Dividers are set by a screw that runs across their two legs. I need the post that ties the screw to one leg.

Datum: the leg's top face, at the centre of a 3.0 mm hole through it. The leg is 2.0 mm thick and 8.2 mm wide there, with the hole in the middle. The screw is M3.5 × 0.6. Its axis lies 3.8 mm above the face, crosses the hole's axis at a right angle, and points towards the other leg.

The post must swivel in the leg by 32° as the tool opens, without coming out. The screw must neither turn in the post nor pull out of it. The normal pull is about 8 N, towards the other leg, and 430 N if someone forces the adjuster.

With the tool shut, a similar post on the other leg stands 9.4 mm away, centre to centre, so stay within 8 mm across. 20,000 a year; oiled, indoors.

A riveted shank lets the post swivel and still holds it, which calls for soft steel: C10C, cold headed, then cross drilled and tapped in a jig.

The shank is 2.85 mm across in the 3.0 mm hole and 2.1 mm long through the 2.0 mm leg, so the 4.4 mm rivet head does not pinch. The tail is hollow, 1.8 mm, and rolls over without swelling the shank.

A 7 mm foot resists tipping. At 430 N the shank carries 430 × 3.8/3.5 = 467 N of tension, or 73 MPa, with 67 MPa of shear. Together that is about 140 MPa.

The body is 6 mm across and 7 mm high, which leaves 1.25 mm of wall on each side of the thread. On the side away from the other leg the hole has a 90° countersink, up to 4.9 mm wide at its mouth. The screw's end is peened into it, so the pull draws the peened end tighter into its seat.

The model, in CadQuery:

```python
"""Anchor post."""

import cadquery as cq

LEG_T = 2  # as ground
POST_HOLE = 3
FOOT_D, FOOT_H = 7, 0.8
POST_D, POST_CHAMFER = 6, 0.7
POST_H, SCREW_H = 7, 3.8  # heights of the top and of the screw's axis
SHANK_D, SHANK_LENGTH = POST_HOLE - 0.15, LEG_T + 0.1  # riveted loosely, so that it swivels
RIVET_D, RIVET_H, RIVET_ROUND = 4.4, 0.7, 0.5
RIVET_BORE = 1.8  # the hollow tail rolls over without swelling the shank
THREAD_D = 3.5
PEEN_AT = -2.3
SINK_D = THREAD_D + POST_D + 2 * PEEN_AT
CROSS_HOLE = cq.Plane(origin=(0, POST_D / 2, SCREW_H), xDir=(1, 0, 0), normal=(0, 1, 0))


def plain_post():
    """What both posts share, with the rivet head as set behind the leg."""
    foot = cq.Workplane("XY").circle(FOOT_D / 2).extrude(FOOT_H)
    shank = cq.Workplane("XY").circle(SHANK_D / 2).extrude(-SHANK_LENGTH)
    rivet = (
        cq.Workplane("XY", origin=(0, 0, -SHANK_LENGTH))
        .circle(RIVET_D / 2)
        .extrude(-RIVET_H)
    )
    return (
        cq.Workplane("XY")
        .circle(POST_D / 2)
        .extrude(POST_H)
        .edges(">Z")
        .chamfer(POST_CHAMFER)
        .union(foot)
        .union(shank)
        .union(rivet)
        .edges("<Z")
        .fillet(RIVET_ROUND)
        .faces("<Z")
        .workplane()
        .hole(RIVET_BORE, RIVET_H)
    )


result = (
    plain_post()
    .copyWorkplane(cq.Workplane(CROSS_HOLE))
    .pushPoints([(0, 0)])
    .cskHole(THREAD_D, SINK_D, 90)
)
```
